- Joins a welding robot's bend axis (y) to its tool's roll axis (x). Datum: where they cross, x toward the elbow. 400 a year.
- A 45 mm torch cable passes along x.
- Fork: inner faces at y ±76.
- Bend reducer, +y: case 70 mm across; output face at y 52, 50 mm across, 14 mm pilot, six M5 on a 25 mm circle, 4 mm pin at radius 15.
- Trunnion, −y: 35 mm spigot, 2.5 mm deep from y −74; six M3 on 42.5 mm.
- Tool bearing: 100 × 13 mm, front at x −85. Behind it a 90.4 mm gear to x −63 and a 78 × 5 mm seal.
- Nose: eight M3 on 109 mm.
- Pinion cartridge: 34 mm, x −18 to −50, centred at y −52.5, z 0.5. It enters from behind with a 36 mm wheel and is turned and locked from outside.
- Sealing caps: 35 mm in the bore along y, at y 38 and y −28; 37 mm behind the cartridge, at x 46.
- Peak torque: 44 N·m bending, 40 N·m rolling. IP54.

Two ears, a ring-shaped head and a gear room have to come in one light piece at the arm's tip. That means a cored casting: A356 in sand, parted through both axes. Square to the parting, the ears' inner faces, the gear room's sides, the head's side beside them and the head's rear would drag on the way out, and the pattern would tear the sand. So they lean by 1.2°. On the ears, the gear room and the head's side it is taken off away from the parting, and the cable's way loses nothing. The head's rear keeps its place at z ±39 and gains 39 × tan 1.2° = 0.8 mm at the parting, because the lip behind the seal is only 2 mm thick and can't spare that. The faces to be machined have the 1.2° too, on top of their stock of 2.5 mm: at the parting that is up to 59 × tan 1.2° = 1.2 mm more to take off.

The ears end at y ±74, 2 mm clear of the fork. Between the far ear and the gear room 66 mm stays open for the cable. The trunnion's seat and the reducer's pilot are bored in one set-up, because any error between them would strain the reducer's bearing.

The reducer's output bolts to a 5 mm web, and each M5 takes 44 / (0.0125 × 6) = 590 N.

The head is bored from the front in steps for bearing, gear and seal. The gear bore is 37 mm from behind, so that the 36 mm wheel passes, and then 34 mm for the cartridge. Two M5 threads from above reach the cartridge. Both gear rooms have a grease inlet.

The model, in build123d:

```python
"""Wrist body."""

import math
from collections import namedtuple
from functools import cache
from build123d import *

STOCK = 2.5                             # on faces that are machined
DRAFT = 1.2
PITCH = {3: 0.5, 4: 0.7, 5: 0.8, 6: 1, 8: 1.25, 10: 1.5, 12: 1.75, 20: 2.5}
CLEAR = {3: 3.4, 4: 4.5, 5: 5.5, 6: 6.6, 8: 9, 10: 11, 12: 13.5}


def disc(d, a=0, b=0):
    return [(a, b, d / 2)]


def corners(*points):
    """The outline of a polygon whose corners (a, b, radius) are rounded."""
    points = [(*p, 0)[:3] for p in points]
    if sum(p[0] * q[1] - q[0] * p[1] for p, q in zip(points, points[1:] + points[:1])) < 0:
        points.reverse()
    circles = []
    for before, (a, b, r), after in zip(points[-1:] + points, points, points[1:] + points[:1]):
        back, ahead = (Vector(p[0] - a, p[1] - b).normalized() for p in (before, after))
        turn = ahead.cross(back).Z
        centre = Vector(a, b) + (back + ahead) * (r / abs(turn) if r else 0)
        circles.append((centre.X, centre.Y, math.copysign(r, turn) if r else 0))
    return circles


def oblong(a0, a1, b0, b1, r=0):
    return corners((a0, b0, r), (a1, b0, r), (a1, b1, r), (a0, b1, r))


def grown(circles, by):
    return [(a, b, r + by) for a, b, r in circles]


def ring(pcd, count, start=0, a=0, b=0):
    turns = [math.radians(start + 360 * k / count) for k in range(count)]
    return [(a + pcd / 2 * math.cos(t), b + pcd / 2 * math.sin(t)) for t in turns]


def polar(r, angle, a=0, b=0):
    return ring(2 * r, 1, angle, a, b)[0]


def grid(across, up):
    return [(a, b) for a in across for b in up]


def bends(circles):
    """Each circle of an outline with the angles at which the outline meets and leaves it."""
    leave = [math.atan2(q[1] - p[1], q[0] - p[0]) - math.acos((p[2] - q[2]) / math.dist(p[:2], q[:2]))
             for p, q in zip(circles, circles[1:] + circles[:1])]
    return [(a, b, r, t0, t0 + ((t1 - t0) % math.tau if r >= 0 else -((t0 - t1) % math.tau)))
            for (a, b, r), t0, t1 in zip(circles, leave[-1:] + leave, leave)]


def sketch(circles):
    if len(circles) == 1:
        return Face(Wire.make_circle(circles[0][2], Plane(circles[0][:2])))
    arcs = [[Vector(a + r * math.cos(t), b + r * math.sin(t)) for t in (t0, (t0 + t1) / 2, t1)] for a, b, r, t0, t1 in bends(circles)]
    edges = []
    for arc, following in zip(arcs, arcs[1:] + arcs[:1]):
        if (arc[0] - arc[1]).length > 1e-5:
            edges.append(Edge.make_three_point_arc(*arc))
        if (arc[2] - following[0]).length > 1e-5:
            edges.append(Edge.make_line(arc[2], following[0]))
    return Face(Wire(edges))


def spot(axis, level, a=0, b=0):
    return Vector({"X": (level, a, b), "Y": (a, level, b), "Z": (a, b, level)}[axis[-1]])


def sign(side):
    return -1 if side[0] == "-" else 1


def facing(side, level, a=0, b=0):
    """The place at that spot whose z points to the side named, such as "-Y"."""
    return Location(Plane(spot(side, level, a, b), x_dir=spot(side, 0, 1, 0), z_dir=spot(side, sign(side))))


def pad(axis, circles, start, end, draft=0, mode=Mode.ADD, edge=0):
    """Extrudes an outline from one level to another; it narrows by the draft, and its far edge may be rounded."""
    along = spot(axis, math.copysign(1, end - start))
    face = Pos(spot(axis, start)) * ({"X": Plane.YZ, "Y": Plane.XZ, "Z": Plane.XY}[axis] * sketch(circles))
    with BuildPart() as feature:
        extrude(face if face.normal_at().dot(along) > 0 else -face, abs(end - start), taper=draft)
        if edge:
            fillet(feature.faces().sort_by(Axis((0, 0, 0), along))[-1].edges(), edge)
    return feature.part if mode == Mode.PRIVATE else add(feature.part, mode=mode)


def cut(axis, circles, start, end, draft=0, edge=0):
    pad(axis, circles, start, end, draft, Mode.SUBTRACT, edge)


def spun(axis, profile, a=0, b=0, mode=Mode.ADD):
    """Revolves a profile of corners (diameter, level[, rounding]) about an axis through (a, b)."""
    place = facing("+" + axis, 0, a, b)
    section = place * (Plane.XZ * sketch(corners(*[(d / 2, *rest) for d, *rest in profile])))
    return revolve(section, Axis(place.position, spot(axis, 1)), mode=mode)


def tube(bore, d, start, end):
    return [(bore, start), (d, start), (d, end), (bore, end)]


def pierce(axis, d, spots, start, end):
    add([Solid.make_cylinder(d / 2, abs(end - start), Plane(spot(axis, min(start, end), *s), z_dir=spot(axis, 1))) for s in spots], mode=Mode.SUBTRACT)


Facing = namedtuple("Facing", "name side level outline high", defaults=[6])                     # an open face
Pocket = namedtuple("Pocket", "name side top floor outline band tool", defaults=[None, 18])     # band: the width of metal inside its wall
Seat = namedtuple("Seat", "name side top floor d at band lead", defaults=[(0, 0), 5, 0.8])      # a round H7 seat with its lead-in
LeadIn = namedtuple("LeadIn", "name side top d at lead", defaults=[(0, 0), 0.8])                # of a seat whose own cut has none at this end
InLine = namedtuple("InLine", "name side top floor d at", defaults=[(0, 0)])                    # a roughed bore, finished H7 in one set-up with its mate
Spigot = namedtuple("Spigot", "name side top floor d around")                                   # stands on the axis; around: the diameter that is cleared
Drilled = namedtuple("Drilled", "name side top d depth spots")
Sunk = namedtuple("Sunk", "name side top d depth spots")                                        # flat bottom
Reamed = namedtuple("Reamed", "name side top d depth spots")
Tapped = namedtuple("Tapped", "name side top d depth spots pitch", defaults=[None])
Plunged = namedtuple("Plunged", "name side top d depth spots")                                  # by an end mill, open to one side
POINT = math.tan(math.radians(20)) / 2      # height of a 140 degree drill point, in diameters


def pilot(hole):
    """Diameter and full depth of the drill that goes first."""
    if isinstance(hole, Tapped):
        pitch = hole.pitch or PITCH[hole.d]
        return round(hole.d - pitch + 0.04, 1), hole.depth + round(3 * pitch, 1)
    return (hole.d - 0.25, hole.depth + 1) if isinstance(hole, Reamed) else (hole.d, hole.depth)


def scribed(name, side, level, a0, a1, b0, b1):
    """A groove 1 deep that marks a position."""
    return Pocket(name, side, level, level - sign(side), oblong(a0, a1, b0, b1, 1.4), tool=2)


def machine(cuts):
    """Takes a list of machined features off the piece that is being built."""
    for c in cuts:
        axis, out = c.side[1], sign(c.side)
        if isinstance(c, Facing):
            cut(axis, c.outline, c.level, c.level + out * c.high)
        elif isinstance(c, Pocket):
            cut(axis, c.outline, c.floor, c.top + out * 0.5)
        elif isinstance(c, InLine):
            pierce(axis, c.d, [c.at], c.floor, c.top + out * 0.5)
        elif isinstance(c, Spigot):
            spun(axis, tube(c.d, c.around, c.floor, c.top + out * 0.5), mode=Mode.SUBTRACT)
        elif isinstance(c, LeadIn):
            spun(axis, [(0, c.top - out * (c.lead + 0.5)), (c.d - 1, c.top - out * (c.lead + 0.5)),
                        (c.d + 2 * c.lead + 1, c.top + out * 0.5), (0, c.top + out * 0.5)], *c.at, mode=Mode.SUBTRACT)
        elif isinstance(c, Seat):
            mouth = [(c.d, c.top - out * c.lead), (c.d + 2 * c.lead + 1, c.top + out * 0.5)] if c.lead else [(c.d, c.top + out * 0.5)]
            spun(axis, [(0, c.floor), (c.d, c.floor), *mouth, (0, c.top + out * 0.5)], *c.at, mode=Mode.SUBTRACT)
        else:
            d, depth = pilot(c)
            point = 0 if isinstance(c, (Sunk, Plunged)) else d * POINT
            steps = [(c.d, -c.depth), (d, -c.depth)] if d < c.d else []
            with BuildPart() as drill:
                spun("Z", [(0, 0.5), (c.d, 0.5), *steps, (d, -depth), (0, -depth - point)])
            with Locations([facing(c.side, c.top, *s) for s in c.spots]):
                add(drill.part, mode=Mode.SUBTRACT)


PLUG = 10
PLUG_PITCH = 1
SMALL_DOWEL = (4, 10)
WAVE_5 = dict(flange=84, case=70, output=50, spigot=14, length=30, thick=6, case_pcd=77, out_pcd=25, ratio=80)     # size 20, long cup
SEAT_5_Y = 82
OUTPUT_5_Y = SEAT_5_Y - WAVE_5["length"]
OUTPUT_5_SCREWS = ring(WAVE_5["out_pcd"], 6)
OUTPUT_5_DOWELS = [polar(15, 90)]
HEAD_SIDE = -73
HEAD = [(52, 42, 8), (0, 0, 59), (HEAD_SIDE + 7, 21, 7), (HEAD_SIDE + 7, -21, 7), (0, 0, 59), (52, -42, 8), (0, 0, 64)]
HEAD_REAR = -54
HEAD_FRONT = -87
HEAD_SCREWS = ring(109, 8, 22.5)
EAR_OUT, FAR_EAR_IN, NEAR_EAR_IN, EAR_BORE, EAR_SEAT_Y = 74, 38, -58, 35, 47
GEAR_BOSS_IN, GEAR_BOSS_REAR, GEAR_BORE = -28, 46, 37   # the pinion's cartridge goes in from behind, with its bevel wheel on
FLANGE_BEARING = (70, 100, 13)
FLANGE_BEARING_X = -85
REAR_SEAL = (70, 78, 5)
MODULE = 1
RING_TEETH = 89
PINION_TEETH = 16
PINION_Y = -MODULE * (RING_TEETH + PINION_TEETH) / 2
CARTRIDGE = 34
CARTRIDGE_REAR = 18
CARTRIDGE_FRONT = 50
ECCENTRIC = 0.5
CARTRIDGE_SCREWS = grid([-(CARTRIDGE_REAR + CARTRIDGE_FRONT) / 2], (PINION_Y - 5, PINION_Y + 5))
CARTRIDGE_SHIM = (22, 32, 0.5)
GEAR_ROOM_X, CARTRIDGE_SEAT_X, WHEEL_ROOM_X = -61.5, -CARTRIDGE_FRONT - CARTRIDGE_SHIM[2], -14
TRUNNION_SCREWS = ring(42.5, 6, 30)
GREASE_6, BEVEL_GREASE = (-66, 0), (12, -47)
WRIST_CUTS = [
    Facing("front", "-X", HEAD_FRONT, grown(HEAD, 3)),
    Seat("seat of the crossed-roller bearing", "-X", HEAD_FRONT, FLANGE_BEARING_X + FLANGE_BEARING[2], FLANGE_BEARING[1], band=19, lead=0.5),
    Seat("room for the ring gear", "-X", FLANGE_BEARING_X + FLANGE_BEARING[2], GEAR_ROOM_X, 95, band=16, lead=0),
    Seat("seat of the rear seal", "-X", GEAR_ROOM_X, GEAR_ROOM_X + 5.5, REAR_SEAL[1], band=8, lead=0.5),
    Seat("rear lip", "-X", GEAR_ROOM_X + 5.5, HEAD_REAR + 1, 73, band=12, lead=0),
    Tapped("front cover screws", "-X", HEAD_FRONT, 3, 9, HEAD_SCREWS),
    Facing("near ear", "-Y", -EAR_OUT, disc(112)),
    Sunk("bore through both ears", "-Y", -EAR_OUT, EAR_BORE - 0.5, EAR_OUT + EAR_SEAT_Y, [(0, 0)]),
    InLine("seat of the trunnion and the caps", "-Y", -EAR_OUT, EAR_SEAT_Y, EAR_BORE),
    LeadIn("seat of the trunnion", "-Y", -EAR_OUT, EAR_BORE, lead=0.3),
    Reamed("pilot of reducer 5, in line with the trunnion", "-Y", EAR_SEAT_Y, WAVE_5["spigot"], 6, [(0, 0)]),
    Tapped("trunnion screws", "-Y", -EAR_OUT, 3, 7, TRUNNION_SCREWS),
    scribed("zero mark of axis 5", "-Y", HEAD_SIDE, -64, -52, -1.5, 1.5),
    Facing("far ear", "+Y", EAR_OUT, disc(104)),
    Seat("room for reducer 5", "+Y", EAR_OUT, OUTPUT_5_Y + 3, WAVE_5["case"] + 3, band=None, lead=0.5),
    Seat("face for the output of reducer 5", "+Y", OUTPUT_5_Y + 3, OUTPUT_5_Y, WAVE_5["output"] + 2, band=None, lead=0),
    LeadIn("pilot of reducer 5", "+Y", OUTPUT_5_Y, WAVE_5["spigot"], lead=0.5),
    Drilled("output screws of reducer 5", "+Y", OUTPUT_5_Y, CLEAR[5], 9, OUTPUT_5_SCREWS),
    Reamed("dowel of reducer 5", "+Y", OUTPUT_5_Y, SMALL_DOWEL[0], 7, OUTPUT_5_DOWELS),
    Tapped("grease inlet of the ring gear", "+Y", 64, PLUG, 10, [GREASE_6], PLUG_PITCH),
    Drilled("grease way of the ring gear", "+Y", 54, 6, 8, [GREASE_6]),
    Facing("mouth of the gear bore", "+X", GEAR_BOSS_REAR, oblong(-80, -24, -30, 30)),
    Seat("gear bore", "+X", GEAR_BOSS_REAR, WHEEL_ROOM_X, GEAR_BORE, (PINION_Y, 0), None),
    Seat("seat of the cartridge", "+X", WHEEL_ROOM_X, CARTRIDGE_SEAT_X, CARTRIDGE, (PINION_Y, ECCENTRIC), None, 0),
    Sunk("room for the pinion", "+X", CARTRIDGE_SEAT_X, CARTRIDGE_SHIM[0], 22, [(PINION_Y, 0)]),
    Plunged("ways to the cartridge screws", "+Z", 40, 6, 14, CARTRIDGE_SCREWS),
    Tapped("cartridge screws", "+Z", 26, 5, 12, CARTRIDGE_SCREWS),
    Tapped("grease inlet of the bevel gears", "+Z", 28, PLUG, 13, [BEVEL_GREASE], PLUG_PITCH),
]


def lean_in(height):
    return height * math.tan(math.radians(DRAFT))


def within(axis, low, high):
    """Keeps what lies between two levels along X or Y. They hold at the parting, z 0, and lean in by the draft above and below it."""
    a, b = low + lean_in(80), high - lean_in(80)
    pad({"X": "Y", "Y": "X"}[axis], corners((low, 0), (a, -80), (b, -80), (high, 0), (b, 80), (a, 80)), -120, 120, mode=Mode.INTERSECT)


def leaning(axis, circles, start, end, edge=0):
    """A pad whose two ends lean in by the draft above and below the parting; its far edge may be rounded."""
    over = math.copysign(0.1, end - start)
    with BuildPart() as feature:
        pad(axis, circles, start - over, end + over, edge=edge)
        within(axis, *sorted((start, end)))
    add(feature.part)


@cache
def wrist_casting():
    with BuildPart() as wrist:
        # faces to be machined have their whole stock where they lean in farthest; the lip behind the seal keeps its 2 mm at z 39
        leaning("X", HEAD, HEAD_FRONT - STOCK - lean_in(59), HEAD_REAR + lean_in(39), 4)
        rear = GEAR_BOSS_REAR + STOCK - 5
        leaning("Y", [(HEAD_REAR, 12, 13), (HEAD_REAR, -12, 13), (0, 0, 29), (rear, -17, 6), (rear, 17, 6), (0, 0, 29)], HEAD_SIDE - 1, GEAR_BOSS_IN, 3)
        within("Y", HEAD_SIDE + 0.1, 100)                       # the side that head and gear room share
        within("X", -120, GEAR_BOSS_REAR + STOCK + lean_in(23))     # mouth of the gear bore
        leaning("Y", disc(96), EAR_OUT + STOCK + lean_in(48), FAR_EAR_IN, 4)
        leaning("Y", oblong(HEAD_REAR - 6, 0, -38, 38), 58, FAR_EAR_IN + 3)
        leaning("Y", disc(100), -EAR_OUT - STOCK - lean_in(50), NEAR_EAR_IN, 4)
        for out in (-1, 1):                                     # zero marks of axis 6
            pad("Z", oblong(HEAD_FRONT, HEAD_REAR - 8, -32, -20, 2), out * 40, out * 57, DRAFT)
        cut("X", disc(67), HEAD_FRONT - 5, HEAD_REAR + 1)
        # room of the bevel gears
        cut("X", disc(CARTRIDGE - 5, PINION_Y, 0), CARTRIDGE_SEAT_X + STOCK, GEAR_BOSS_REAR + 10)
        cut("Y", disc(EAR_BORE - 8), -80, GEAR_BOSS_IN + 3)
    return wrist.part


casting = wrist_casting()
cuts = WRIST_CUTS

with BuildPart() as piece:
    add(casting)
    machine(cuts)

result = piece.part
```
